This plate closes the motor side of a pump casing against water at 16 bar and up to 80 °C, and holds the fixed ring of the shaft seal. Measure z from its seat on an iron flange, positive toward the water. The flange has a seat for a rim of up to 133.5 mm and a pilot of 118.1 mm, which ends at z = 9.5 in two support rings, at radii of 33 to 38.5 and 55.5 to 57.5 mm.

The casing, 129 mm inside and 133 mm outside, stands on the plate's rim at z = 2 and presses it down with 40 kN. A 4 mm O-ring between plate and casing wants 10 to 30% squeeze. The fixed seal ring sits at z = -2 in a 25 mm bore, sealed by its own O-ring, round a 12 mm shaft. The pump's stages stand on the plate at z = 11.5. 20,000 a year.

Hot water and 16 bar call for stainless, and a round stepped shape at this volume calls for drawing. One 2 mm sheet of 316 does all the jobs; the shaft hole, 16 mm, is punched last.

The flat rim, 133 mm across, is pinched under the casing. From it a wall of 122.4 mm outside diameter rises over the pilot. The gap to the casing is 3.3 mm, so the 4 mm O-ring is squeezed by 17%, and radially, whatever the bolts do.

The top lies flat on both support rings. Between them 17 mm is unsupported: taken as a clamped strip, it carries 1.6 × 17² / (2 × 2²) = 58 MPa, well within what 316 takes. A flat plate without the inner ring would bend far more.

Inside the inner ring the sheet slopes down as a cone to the 25 mm well for the seal ring. The cone stiffens this unsupported part, which still needs a proof test. Inside bends are 2 mm, one thickness.

The model, in build123d:

```python
"""Seal plate."""

from build123d import *

HOUSING_Y = 50
HOUSING_LEN = 132
FLANGE_Y = HOUSING_Y + HOUSING_LEN
FLANGE_SEAT = 21
FLANGE_LEN = 30.5
SLEEVE_D = 133
SEAL_PLATE_T = 2
SEAL_PLATE_Y = FLANGE_Y + FLANGE_SEAT
SEAL_PLATE_D = 122.4
WELL_D = 25
SEAT_Y = 201


def strip(thickness, bend, line, plane=Plane.XY):
    """The section of sheet bent along its middle line, with inside radius bend."""
    with BuildSketch(plane) as section:
        with BuildLine():
            FilletPolyline(*line, radius=bend + thickness / 2)
        trace(line_width=thickness)
    return section.sketch


def pressed(thickness, bend, line):
    """Revolves a sheet section about z."""
    revolve(strip(thickness, bend, line, Plane.XZ), Axis.Z)


def seal_plate_form():
    m = SEAL_PLATE_T / 2
    wall, top, well, floor = SEAL_PLATE_D / 2 - m, FLANGE_LEN - FLANGE_SEAT + m, WELL_D / 2 + m, SEAT_Y - SEAL_PLATE_Y - m
    return SEAL_PLATE_T, 2, [(8, floor), (well, floor), (well, top - 5), (32, top), (wall, top), (wall, m), (SLEEVE_D / 2, m)]


form = seal_plate_form()

with BuildPart() as pressing:
    pressed(*form)

result = pressing.part
```
